Over the middle joint of each finger, a therapy glove has a length of air bellows that grows to bend the finger. We build 80,000 of these lengths a year.

Start from the middle of the rear holder. Holders follow at 17.4 and 34.8 mm, each a ring 7 mm long with a 16.6 mm bore that flares to 18.4 mm at its mouths. The axis lies 10 mm above the cloth, into which the rings' seats sink by 0.5 mm. The length behind ends in a spigot of 11.15 mm diameter, from -1.5 to 2.7 mm. The length ahead begins with an 11.2 mm neck that reaches as far round the last holder, and is tilted down by 8°, the finger's bend at rest.

Pressure goes to 150 kPa and suction to 55 kPa. In a fist the length must grow by up to 23 mm, and it must pull back when emptied. It is threaded through the rings from one end.

Growing by 23 mm on a 34.8 mm length would stretch a plain tube by two thirds. Folds open instead: two runs of five, so each fold gives 2.3 mm. They are 18 mm across and 12.4 mm at the roots, at 2.4 mm pitch, with a 0.6 mm wall and rounded turns. That leaves 1 mm to the cloth.

TPU of 80 Shore A is soft enough to squeeze the 18 mm folds through the 16.6 mm rings. It also lets the part stretch off its moulding core, whose 16.8 mm ridges leave through the 11.2 mm neck, a stretch of half.

Between the runs a plain band of 16.3 mm sits in the middle ring. The rear end is a cored neck with a 1 mm wall, and a rib that centres it in its ring. The front end is a spigot moulded at 8°, so that the bonded chain rests in the finger's own curve. How many cycles the folds last is still to be tested.

CAD program (build123d, mm):

```python
"""Joint bellows."""

import itertools
import math
from build123d import *

FOLD_D, ROOT_D, FOLD_PITCH, FOLD_WALL, FOLDS = 18, 12.4, 2.4, 0.6, 5
FOLD_R = 0.55  # crests and roots are rounded: the radius in the middle of the wall
BAND_D = 16.3
STEP = 17.4  # from holder to holder
FIRST_ROOT = (STEP - FOLDS * FOLD_PITCH) / 2  # from a band's middle
RUNS = {"Knuckle bellows": 5, "Little bellows": 4, "Joint bellows": 2, "Tip bellows": 1}  # runs of folds in each length
LAP, LAP_PLAY, SPIGOT_BORE = (-1.5, FIRST_ROOT), 0.05, 8.4  # from the middle of its holder
NECK_BORE, NECK_WALL, NECK_RIB = ROOT_D - 2 * FOLD_WALL, 1, 1.2  # the rib centres the neck in its holder
HEAD_D, HEAD_BACK, HEAD_END = 15.4, 1.7, 3.7  # the disc that closes a finger's last length, and isn't on this one; its thick stem keeps it flat under suction
CURL = 8  # at rest a digit is bent so much at each lap: the spigots are moulded at this angle


def outline(points, plane=Plane.XY):
    """A closed polygon to extrude or revolve."""
    with BuildSketch(plane) as sketch:
        Polygon(*points, align=None)
    return sketch.sketch


def point(frame, x=0.0, y=0.0, z=0.0):
    return (frame * Pos(x, y, z)).position


def way(frame, x=0.0, y=0.0, z=0.0):
    return point(frame, x, y, z) - point(frame)


def along_x(points):
    """A solid of revolution about X from (x, radius), closed square at both ends."""
    with BuildPart() as part:
        revolve(outline([(points[0][0], 0), *points, (points[-1][0], 0)]), Axis.X)
    return part.part


def folds(runs, inset=0.0):
    """The solid shape of a length's folds, from the first root to the last. Inset by the wall, it is the air inside."""
    out = FOLD_WALL / 2 - inset
    root, crest, band = ((d - FOLD_WALL) / 2 for d in (ROOT_D, FOLD_D, BAND_D))
    # The wall winds round these turns: x, the radius that it reaches, and 1 for a crest or -1 for a root.
    turns = []
    for run, k in itertools.product(range(runs), range(-1, 2 * FOLDS + 2)):
        x = run * STEP + FIRST_ROOT + k * FOLD_PITCH / 2
        turns.append((x, crest if 0 < k < 2 * FOLDS else band, 1) if k % 2 else (x, root, -1))
    first, last = (Vector(turns[k][0], root + out) for k in (1, -2))
    flanks = []
    for pair in itertools.pairwise(turns[1:-1]):
        a, b = (Vector(x, r - side * FOLD_R) for x, r, side in pair)
        slope = math.atan2((b - a).Y, (b - a).X) + math.asin((pair[1][2] - pair[0][2]) * FOLD_R / (b - a).length)
        flanks.append([centre + Vector(-math.sin(slope), math.cos(slope)) * (side * FOLD_R + out) for centre, (_, _, side) in zip((a, b), pair)])
    with BuildPart() as part:
        with BuildSketch():
            with BuildLine():
                lines = [Line(*flank, mode=Mode.PRIVATE) for flank in flanks]
                add(lines + [TangentArc(line @ 1, end, tangent=line % 1, mode=Mode.PRIVATE) for line, end in zip(lines, [start for start, _ in flanks[1:]] + [last])])
                TangentArc(first, flanks[0][0], tangent=(1, 0))
                Polyline(last, (last.X, 0), (first.X, 0), first)
            make_face()
        revolve(axis=Axis.X)
    return part.part


def spigot_side():
    """A spigot as (x, radius), from its shoulder over the lead-in to its tip."""
    r = (NECK_BORE - LAP_PLAY) / 2
    return [(LAP[0], r), (LAP[1] - 0.4, r), (LAP[1], r - 0.4)]


def bellows_body(runs, closed=False):
    """The outside of a length of bellows, from the middle of its first holder to that of its last."""
    end, root, neck, rib_side = runs * STEP, ROOT_D / 2, NECK_BORE / 2 + NECK_WALL, NECK_RIB / 2
    with BuildPart() as nose:
        if closed:
            add(along_x([(-FIRST_ROOT, root), (HEAD_BACK, root), (HEAD_BACK + 0.05, HEAD_D / 2), (HEAD_END - 0.5, HEAD_D / 2), (HEAD_END, HEAD_D / 2 - 0.5)]))
        else:
            add(along_x([(-FIRST_ROOT, root), (0, root)]))
            split(bisect_by=Plane(point(Rot(Y=CURL), LAP[0]), z_dir=way(Rot(Y=CURL), 1)), keep=Keep.BOTTOM)
            add(along_x(spigot_side()).rotate(Axis.Y, CURL))
    with BuildPart() as part:
        add(along_x([(LAP[0], neck), (-rib_side, neck), (0.1 - rib_side, BAND_D / 2), (rib_side - 0.1, BAND_D / 2), (rib_side, neck), (FIRST_ROOT - 0.9, neck), (FIRST_ROOT, root)]))
        add([folds(runs), nose.part.moved(Pos(X=end))])
    return part.part


def bellows_core(runs, closed=False, past=1):
    """The air in a length of bellows, carried on past its open ends."""
    end, r = runs * STEP, NECK_BORE / 2
    with BuildPart() as part:
        add([along_x([(LAP[0] - past, r), (FIRST_ROOT, r)]), folds(runs, FOLD_WALL)])
        if closed:
            add(along_x([(end - FIRST_ROOT, SPIGOT_BORE / 2), (end + HEAD_BACK, SPIGOT_BORE / 2 - 0.1)]))
        else:
            split(bisect_by=Plane.YZ.offset(end - FIRST_ROOT - 0.5), keep=Keep.BOTTOM)
            add(along_x([(end - FIRST_ROOT - 1, SPIGOT_BORE / 2), (end + LAP[1] + 1, SPIGOT_BORE / 2 - 0.1)]))
    return part.part


runs = RUNS["Joint bellows"]
closed = False

with BuildPart() as part:
    add(bellows_body(runs, closed))
    add(bellows_core(runs, closed), mode=Mode.SUBTRACT)

result = part.part
```
